In a drone's outrunner this ring holds 42 magnets and closes their magnetic circuit. Heights are from the magnets' lower ends. The magnets are 5.7 mm wide and 10.6 mm high, alternate in polarity, work at about 1 T, and have their backs at 47.47 mm radius. The aluminium rotor top enters from above with a skirt of 94.9 mm diameter, starting at 9.1 mm and notched up to 10.6 mm for the magnets' ends, and a 98.6 mm rim whose lower face is at 16.2 mm. It has four M2 threads, every 90°, at 13.1 mm. The fixed rim below ends at −3.6 mm. The ring passes on 2.9 N m, turns at up to 5,040 rpm in rain, and should leave somewhere to add balancing putty. Build quantity is 1,200 a year.

Half of each pole's flux runs sideways through the ring to the next magnet. With 1 T over 2.85 mm, a 1.5 mm wall works at about 1.9 T, close to saturation. A 1 mm wall would be far past it, so 1.5 mm is the least I accept.

Plain S235 steel is magnetic enough and turns well; paint keeps rust off. The bore is masked from the magnets' lower ends up, since paint would fill the glue lines there. Once the magnets are in, epoxy seals the strips of bare steel between them. Strength is no issue, since each 0.9 g magnet pulls outward with only about 12 N at full speed.

The bore is 95.0 mm, which leaves thin glue lines behind the magnets and round the skirt. The ring is 19 mm high. It reaches up to the rotor top's rim and 2.8 mm below the magnets, where putty can go, and still clears the fixed rim by 0.8 mm. Glue carries the torque, with four countersunk M2 screws as a lock. The lowest 3 mm is a bead of 98.6 mm diameter.

CAD program (CadQuery, mm):

```python
"""Flux ring. The magnets' lower ends are at z = 46.1."""

import math

import cadquery as cq

MOTOR_D = 98.6
LEAD_IN = 0.3
STATOR_R = 45.1
RING_LOW, BEAD_TOP, RING_TOP, RING_OUT = 43.3, 46.3, 62.3, 49
AIR_GAP = 0.4
MAGNET_T = 2
RING_IN = STATOR_R + AIR_GAP + MAGNET_T
RING_SCREW_Z, RING_SCREW_HEAD, RING_HOLE_D, RING_SCREW_ANGLES = 59.2, 4, 2.2, (45, 135, 225, 315)


def turned(*points):
    return cq.Workplane("XZ").polyline(points).close().revolve(360, (0, 0, 0), (0, 1, 0))


def ring_screws():
    planes = []
    for a in RING_SCREW_ANGLES:
        x, y = math.cos(math.radians(a)), math.sin(math.radians(a))
        planes.append(cq.Plane(origin=(RING_OUT * x, RING_OUT * y, RING_SCREW_Z), xDir=(0, 0, 1), normal=(x, y, 0)))
    return planes


rim = MOTOR_D / 2
ring = turned((RING_IN + LEAD_IN, RING_LOW), (rim - LEAD_IN, RING_LOW), (rim, RING_LOW + LEAD_IN), (rim, BEAD_TOP - (rim - RING_OUT)), (RING_OUT, BEAD_TOP),
              (RING_OUT, RING_TOP), (RING_IN + LEAD_IN, RING_TOP), (RING_IN, RING_TOP - LEAD_IN), (RING_IN, RING_LOW + LEAD_IN))
for plane in ring_screws():
    ring = (
        ring.copyWorkplane(cq.Workplane(plane))
        .pushPoints([(0, 0)])
        .cskHole(RING_HOLE_D, RING_SCREW_HEAD, 90, depth=3)  # for DIN 7991 M2
    )

result = ring
```
